This is the wheel body that carries and drives the rear of a 7.65 kg robotic mower. Measure z outward from its inner face.

- Shaft: Ø11.9 with two flats 10 mm apart, which begin at a step at z 0 that the wheel's inner face rests on, and end in a shoulder at z 19.4, then M8. A Ø16 washer and a nut go on there. Torque peaks at 4 N m; a kerb may load one wheel with 265 N.
- Tyre: soft, moulded on afterwards, 4 mm thick plus 7 mm studs, Ø190 over all. It must not creep round.
- Wheel cover: Ø162, its underside at z 33.8 near the edge. Four hooks, 10 mm wide, reach in with their outer faces 67.9 mm from the axis and catch at z 15.9 with 0.9 mm barbs.
- The cover has one radial slot, 18.8 mm wide, midway between two hooks, its round end centred 38 mm out. The wheel should fill it flush, in black.

Outdoors, wet; 40,000 a year.

The flats are the hard spot. With 19.4 mm of engagement, 4 N m presses about 30 MPa at their edges, which PP-GF30 can take and plain polypropylene would creep under. The hub is 19.5 mm long, a tenth more than the steel: the washer nips it and then seats on the shaft's shoulder, so the nut can't crush it.

A 3.5 mm web joins hub and rim near mid-width, and the mould parts there. Eight ribs on each face carry the kerb load out to a 3.7 mm rim. The tyre's 4 mm and 7 mm put that rim at 84 mm radius, and nine raised beads on it lock the tyre against creep.

Four windows in the web, 10.8 mm wide, end 68.1 mm from the axis, so the barbs catch by 0.7 mm behind the web at z 16. The bar for the cover's slot grows from the web as a hollow box, so its wall stays near that of the ribs.

CAD program (FreeCAD, mm):

```python
"""Drive wheel. z = 0 is the inner face."""

import math

import FreeCAD as App
import Part
from FreeCAD import Vector

WHEEL_W = 36
DRAFT = 0.6
THIN = 2.5
THIN_R = THIN / 2
RIM_R, RIM_T, RIM_KEYS = 84, 3.7, 9  # under the tyre
CAP_R, CAP_T, CAP_DOME, CAP_GAP = 81, 2.2, 2.5, 0.4  # the red wheel cover
BAR_W, BAR_FROM = 18, 38  # the black bar, and the centre of its round end
HOOKS = 4
HOOK_R = 68
HOOK_W = 10
AXLE_D, AXLE_END, AXLE_FLATS, HUB_L, WEB_T, SPOKES = 12, 11.9, 10, 19.5, 3.5, 8  # the shaft is a tenth thinner beyond the bearing's seat

ORIGIN, AXIS_Z = Vector(0, 0, 0), Vector(0, 0, 1)


def rounded(corners):
    """A closed wire through corners (point, radius); a radius of 0 leaves the corner sharp."""
    spans = []
    for k, (point, r) in enumerate(corners):
        if not r:
            spans.append((point, point, None))
            continue
        u = (corners[k - 1][0] - point).normalize()
        v = (corners[(k + 1) % len(corners)][0] - point).normalize()
        half = u.getAngle(v) / 2
        start, end = point + u * (r / math.tan(half)), point + v * (r / math.tan(half))
        middle = point + (u + v).normalize() * (r / math.sin(half) - r)
        spans.append((start, end, Part.Arc(start, middle, end).toShape()))
    edges = []
    for (_, end, arc), (start, _, _) in zip(spans, spans[1:] + spans[:1]):
        if arc:
            edges.append(arc)
        edges.append(Part.LineSegment(end, start).toShape())
    return Part.Wire(edges)


def outline(z, inset, least=0.5):
    """The bar's outline at height z, set in by inset; a corner that this tightens keeps the least radius."""
    x0, x1, y = BAR_FROM - BAR_W / 2 + inset, CAP_R + 1.5 - inset, BAR_W / 2 - inset
    r0, r1 = max(BAR_W / 2 - 0.5 - inset, least), max(1 - inset, least)
    return rounded([(Vector(x0, y, z), r0), (Vector(x1, y, z), r1), (Vector(x1, -y, z), r1), (Vector(x0, -y, z), r0)])


def footed(block, z, r):
    """A block with a radius round its root, where it stands on a floor at height z."""
    box = block.BoundBox
    floor = slab(box.XLength + 4 * r, box.YLength + 4 * r, z - 3, z, (box.Center.x, box.Center.y))
    joined = block.fuse(floor).removeSplitter()
    root = [e for e in joined.Edges if abs(e.CenterOfMass.z - z) < 1e-3 and box.isInside(e.CenterOfMass)]
    return joined.makeFillet(r, root).cut(floor)


def rib(a, b, root, tip_a, tip_b, t=2.0):
    """A drafted rib along x from a to b, t thick at its root; its tip may slope."""
    slope = math.tan(math.radians(DRAFT))

    def corners(za, zb):
        da, db = abs(za - root) * slope, abs(zb - root) * slope
        wa, wb = t / 2 - da, t / 2 - db
        points = [Vector(a + da, wa, za), Vector(b - db, wb, zb), Vector(b - db, -wb, zb), Vector(a + da, -wa, za)]
        return Part.makePolygon(points + points[:1])

    return Part.makeLoft([corners(root, root), corners(tip_a, tip_b)], True, True)


def profile_face(profile):
    """The face in the xz plane with corners (r, z). A third size is the radius of that corner."""
    return Part.Face(rounded([(Vector(c[0], 0, c[1]), c[2] if len(c) == 3 else 0) for c in profile]))


def turned(profile):
    """The solid that a profile sweeps about z."""
    return profile_face(profile).revolve(ORIGIN, AXIS_Z, 360)


def sector(profile, middle, arc):
    """A part of such a solid, centred on the angle middle."""
    return profile_face(profile).revolve(ORIGIN, AXIS_Z, arc).rotated(ORIGIN, AXIS_Z, middle - arc / 2)


def slab(length, width, z0, z1, at=(0, 0)):
    return Part.makeBox(length, width, z1 - z0, Vector(at[0] - length / 2, at[1] - width / 2, z0))


def cap_dome(drop=0.0, r=CAP_R):
    """All under the wheel cover's dome, lowered by drop; z = 0 is the wheel's inner face."""
    top, fall = WHEEL_W + CAP_DOME - drop, CAP_DOME * (r / CAP_R) ** 2
    crown, edge = Vector(0, 0, top), Vector(r, 0, top - fall)
    dome_r, half = (r ** 2 + fall ** 2) / (2 * fall), math.atan2(fall, r)
    middle = Vector(dome_r * math.sin(half), 0, top - dome_r * (1 - math.cos(half)))
    arc = Part.Arc(crown, middle, edge).toShape()
    sides = Part.makePolygon([edge, Vector(r, 0, 0), ORIGIN, crown])
    dome = Part.Face(Part.Wire([arc] + sides.Edges)).revolve(ORIGIN, AXIS_Z, 360)
    return dome.rotated(ORIGIN, AXIS_Z, 180)


def wheel_bar(depth, z0):
    """The bar that shows in the wheel cover, depth under its skin."""
    z1, inset = WHEEL_W + 4, depth - 0.4
    block = Part.makeLoft([outline(z0, inset), outline(z1, inset + (z1 - z0) * math.tan(math.radians(1)))], True, True)
    return block.common(cap_dome(depth, CAP_R + CAP_GAP - depth))


def hook_windows(z0, z1):
    window = slab(5, HOOK_W + 0.8, z0, z1, (HOOK_R - 2.4, 0))
    return [window.rotated(ORIGIN, AXIS_Z, (180 + 360 * k) / HOOKS) for k in range(HOOKS)]


def rim_keys():
    """Beads on the rim that key the tyre."""
    mid = WHEEL_W / 2
    return [sector([(RIM_R - 1, mid - 1.2), (RIM_R + 1.2, mid - 1.2), (RIM_R + 1.2, mid + 1.2), (RIM_R - 1, mid + 1.2)], 360 * k / RIM_KEYS, 180 / RIM_KEYS) for k in range(RIM_KEYS)]


mid, seat, web, inner = WHEEL_W / 2, WHEEL_W - CAP_T - 0.1, HUB_L - WEB_T, RIM_R - RIM_T
hollow = wheel_bar(THIN, web - 1)
hollow = hollow.makeFillet(THIN_R, max(hollow.Faces, key=lambda f: f.CenterOfMass.z).Edges)

wheel = turned([(0, 0), (9.3, 0), (9.6, web, WEB_T / 2), (inner - 0.3, web, WEB_T / 2), (inner, 0), (RIM_R - 0.3, 0), (RIM_R, mid), (RIM_R - 0.3, seat), (inner - 0.3, seat),
                (inner - 0.6, HUB_L, WEB_T / 2), (0, HUB_L)])
wheel = wheel.multiFuse(rim_keys()).removeSplitter()
wheel = wheel.fuse(footed(wheel_bar(0, HUB_L - 1), HUB_L, THIN_R)).removeSplitter()
wheel = wheel.cut(hollow)

spoke = [rib(8, inner + 1, web + 0.5, 2, 4, 2.4), rib(16, inner + 1, HUB_L - 0.5, HUB_L + 11, HUB_L + 11, 2.4)]
ribs = [r.rotated(ORIGIN, AXIS_Z, (180 + 360 * k) / SPOKES) for k in range(SPOKES) for r in spoke]
wheel = wheel.multiFuse(ribs).removeSplitter()

bore = Part.makeCylinder(AXLE_END / 2 + 0.05, HUB_L).common(slab(2 * AXLE_D, AXLE_FLATS + 0.1, 0, HUB_L))
wheel = wheel.cut(bore)
for window in hook_windows(web, HUB_L):
    wheel = wheel.cut(window)

result = wheel.removeSplitter()
Part.show(result)
```
